Design the part that clamps a bearing's inner ring up against a shoulder on a hollow shaft. It is fitted from below and turns with the shaft at up to 140 rpm. Depths count down from the inner ring's lower face.

- Inner ring: 120 bore; its face reaches out to 133, where the standing seal begins.
- Below the bearing the shaft keeps a plain guide of 119.9 down to depth 31. There it steps in to a tube of 98.98.
- The step's face has twelve M5 threads on a 108 circle, 12.5 deep.
- The fixed housing leaves a bore of 141. A fixed plate lies at depth 47.
- The force must reach the bearing, not the step.
- The table tilts with up to 200 N m, and the ring must stay tight.
- Yearly need: 1,500.

The threads lie 31 mm below the face to be pressed, so the part becomes a cup whose wall reaches up over the guide. It is turned from C45 tube, drilled and blackened.

The wall is 120.1 inside and 130 outside. It slides over the guide and clears the housing by 5.5. A chamfer of 1.5 at the top keeps the contact within 127, away from the seal. The inside is 31.5 deep, so 0.5 stays open at the step and the bearing takes the whole force.

Twelve M5 at 3 N m give about 36 kN. That is 95 N per mm round the bearing's bore, against 200,000 / (π × 60²) = 18 from the tilt. In the wall it makes 36,000 / 1,944 = 19 MPa. The floor is 9.5 thick, since it bends between screws and wall. The cup ends at depth 41, which leaves 6 for the screw heads.

CAD program (OpenSCAD, mm):

```openscad
/* Inner clamp ring. A cup, whose wall reaches up over the shaft's guide to the bearing.
Z = 0 is its underside, at depth 41, and Z points up to the bearing. */

$fn = 96;

SLIP = 0.1;  // play of a slip or bonded fit
FREE = 0.4;  // play where a piece is located by something else
CLAMP_GAP = 0.5;  // left between the cup's floor and the shaft's step, so that the cup bears on the bearing alone
CLEARANCE = 5.5;  // hole for an M5 screw
BEARING_BORE = 120;
INNER_SCREWS = [12, 108, 0];  // count, circle diameter, first angle
TUBE_D = 99;
GUIDE_L = 31;  // length of the shaft's guide below the bearing
INNER_RING_D = 130;
INNER_RING_T = 9.5;
INNER_RING_H = INNER_RING_T + CLAMP_GAP + GUIDE_L;

outer_r = INNER_RING_D / 2;
cup_r = (BEARING_BORE + SLIP) / 2;
tube_r = (TUBE_D + FREE) / 2;
fillet_r = 0.8;  // between the cup's wall and floor
eps = 0.01;

INNER_RING_OUTSIDE = [
    [outer_r - 0.5, 0],
    [outer_r, 0.5],
    [outer_r, INNER_RING_H - 1.5],
    [outer_r - 1.5, INNER_RING_H],
];
INNER_RING_INSIDE = concat(
    [[cup_r + 0.5, INNER_RING_H], [cup_r, INNER_RING_H - 0.5]],
    [for (a = [0:-5:-90])
        [cup_r - fillet_r + fillet_r * cos(a), INNER_RING_T + fillet_r + fillet_r * sin(a)]],
    [[tube_r + 0.5, INNER_RING_T], [tube_r, INNER_RING_T - 0.5]],
    [[tube_r, 0.3], [tube_r + 0.3, 0]]
);

module half_section() {
    polygon(concat(INNER_RING_OUTSIDE, INNER_RING_INSIDE));
}

module spots(circle) {
    for (k = [0:circle[0] - 1])
        rotate([0, 0, circle[2] + 360 * k / circle[0]])
            translate([circle[1] / 2, 0, 0])
                children();
}

difference() {
    rotate_extrude($fn = 360) half_section();
    spots(INNER_SCREWS)
        translate([0, 0, -eps])
            cylinder(h = INNER_RING_T + 2 * eps, d = CLEARANCE);
}
```
